- Holds down the foot of a fruit crusher's hopper; turned by thumb to free it. Four on each crusher.
- Datum: its pivot axis, at the top of a steel cross member. "Inward" is towards the hopper.
- The foot is 1.5 mm thick. Its edge lies 11 mm inward of the pivot.
- The catch turns on a 20 mm shim washer, 2 mm thick. It is fixed to the end of a shoulder rivet with a 4 mm tail, whose head must not stand proud.
- The member's straight outer edge, 7 mm outward of the pivot and 4 mm thick, can serve as a stop.
- Wet or cold fingers must be able to turn it, and see whether it is shut.
- Load: 100 N upward from the foot, when the hopper is pushed sideways.
- Hosed down; 8,000 a year.

At 8,000 a year a small flat piece pays for a blanking die, so the catch is stamped and folded from 2 mm stainless 304, then tumbled for the fingers' sake.

It is a 35 mm disc with one side folded up. The round side reaches 17.5 mm from the pivot and covers 6.5 mm of the foot, with 0.5 mm of air above it. The folded side reaches only 9 mm, so when it faces the hopper, the foot is free by 2 mm. The fold is the thumb wing too, and shows the position.

A 6 mm wide tab is folded down at the rim. Its inner face runs at 18 mm radius and meets the member's outer edge at open and at shut, 116° apart.

The rivet hole is 4.1 mm, countersunk to 6.5 mm so that the set tail lies flush. With 100 N acting 14 mm from the pivot, the section through the hole bends to about 130 MPa, below yield.

CAD program (FreeCAD, mm):

```python
"""Catch. Z = 0 is its underside, on the shim, 2 mm above the top of the cross member."""

from math import acos, atan, degrees, hypot, sqrt
import FreeCAD as App
import Part
from FreeCAD import Vector

TUBE = 25
CROSS_X = 80
CATCH_D, CATCH_T, CATCH_FLAT, WING_H = 35, 2, 5, 10
CATCH_X = 98
TAIL_D = 4.1
TAIL_HEAD_D = 6.5
TAB_R, TAB_W, TAB_H = 18, 6, 3  # stop tab, which meets the cross member's edge at open and at shut
TAB_SWING = degrees(acos((CROSS_X + TUBE - CATCH_X) / hypot(TAB_R, TAB_W / 2)) - atan(TAB_W / 2 / TAB_R))

half = sqrt((CATCH_D / 2) ** 2 - CATCH_FLAT**2)
r_in, r_out = CATCH_T, 2 * CATCH_T  # bend radii
c45 = sqrt(0.5)


def prism(curves, direction):
    wire = Part.Wire([curve.toShape() for curve in curves])
    return Part.Face(wire).extrude(direction)


# Stop tab, folded down from a flat on the disc's rim
tab_x = TAB_R - CATCH_T
y = -TAB_W / 2
p1 = Vector(tab_x, y, CATCH_T)
p2 = Vector(tab_x + r_out, y, -CATCH_T)
p3 = Vector(tab_x + r_out, y, -CATCH_T - TAB_H)
p4 = Vector(tab_x + r_in, y, -CATCH_T - TAB_H)
p5 = Vector(tab_x + r_in, y, -CATCH_T)
p6 = Vector(tab_x, y, 0)
tab = prism(
    [
        Part.Arc(p1, Vector(tab_x + r_out * c45, y, -CATCH_T + r_out * c45), p2),
        Part.LineSegment(p2, p3),
        Part.LineSegment(p3, p4),
        Part.LineSegment(p4, p5),
        Part.Arc(p5, Vector(tab_x + r_in * c45, y, -CATCH_T + r_in * c45), p6),
        Part.LineSegment(p6, p1),
    ],
    Vector(0, TAB_W, 0),
)

# Wing, folded up from the long flat
p1 = Vector(-half, -CATCH_FLAT, 0)
p2 = Vector(-half, -CATCH_FLAT - r_out, r_out)
p3 = Vector(-half, -CATCH_FLAT - r_in, r_out)
p4 = Vector(-half, -CATCH_FLAT, CATCH_T)
wing_bend = prism(
    [
        Part.Arc(p1, Vector(-half, -CATCH_FLAT - r_out * c45, r_out - r_out * c45), p2),
        Part.LineSegment(p2, p3),
        Part.Arc(p3, Vector(-half, -CATCH_FLAT - r_in * c45, r_out - r_in * c45), p4),
        Part.LineSegment(p4, p1),
    ],
    Vector(2 * half, 0, 0),
)
y = -CATCH_FLAT - r_in
p1 = Vector(half, y, r_out)
p2 = Vector(-half, y, r_out)
wing = prism(
    [Part.Arc(p1, Vector(0, y, r_out + WING_H), p2), Part.LineSegment(p2, p1)],
    Vector(0, -CATCH_T, 0),
)

tab_flat = Part.makeBox(CATCH_D, CATCH_D, CATCH_T, Vector(tab_x, -CATCH_D / 2, 0))
wing_flat = Part.makeBox(2 * CATCH_D, CATCH_D, CATCH_T, Vector(-CATCH_D, -CATCH_FLAT - CATCH_D, 0))

body = Part.makeCylinder(CATCH_D / 2, CATCH_T).cut(tab_flat).fuse(tab)
body.rotate(Vector(0, 0, 0), Vector(0, 0, 1), 90 - TAB_SWING)
body = body.cut(wing_flat).multiFuse([wing_bend, wing])

# Tail hole, with a 90 degree countersink from the top
tail_hole = Part.makeCylinder(TAIL_D / 2, CATCH_T)
tail_head = Part.makeCone(TAIL_HEAD_D / 2, 0, TAIL_HEAD_D / 2, Vector(0, 0, CATCH_T), Vector(0, 0, -1))

result = body.cut(tail_hole).cut(tail_head).removeSplitter()
Part.show(result)
```
